- Holds up the face of a toy boat: two self-adhesive wobbly eyes, each 20 mm across and about 0.5 g.
- The eyes stand upright and look forward. Their centres are 21 mm apart and 10 mm above the boat's spine.
- The spine is two flat wooden sticks side by side, 20 mm wide in all. A child glues the piece on top of it, with its front face 2 mm behind the spine's end.
- It should not reach past the eyes at the sides or the top: 41 mm wide and 20 mm high over both.
- Splashed with tap water; posted loose in a bag.
- 100,000 a year.

The eyes bring their own adhesive, so they need only a flat upright face, and the spine needs a flat foot. A plain block gives both. It is 34 wide, so each end stops 3.5 mm inside the eyes. It is 14 high, which backs each eye past its centre and leaves the top 6 mm free.

The 7 mm thickness is the glue foot: 7 x 20 = 140 mm² on the spine, less a little at the sticks' rounded ends, ample for two eyes that weigh 1 g together.

Closed-cell EVA foam in a bright colour needs no paint, takes both glue and the eyes' adhesive, and can't break in the bag. A steel-rule die cuts the 34 x 14 outline from 7 mm sheet. The sheet's smooth skin then becomes the face that the eyes stick to. The corners are rounded by 0.5.

The part in FreeCAD (millimetres):

```python
"""Eye block, drawn lying on its back: Y is up in the boat, with the foot at y = -7, and the eyes stick to the face at z = 7."""

import FreeCAD as App
import Part
from FreeCAD import Vector

CORNER_R = 0.5
BLOCK_W = 34
BLOCK_H = 14
BLOCK_T = 7

block = Part.makeBox(BLOCK_W, BLOCK_H, BLOCK_T, Vector(-BLOCK_W / 2, -BLOCK_H / 2, 0))
upright_edges = [e for e in block.Edges if e.BoundBox.ZLength > BLOCK_T / 2]
block = block.makeFillet(CORNER_R, upright_edges)

result = block
Part.show(result)
```
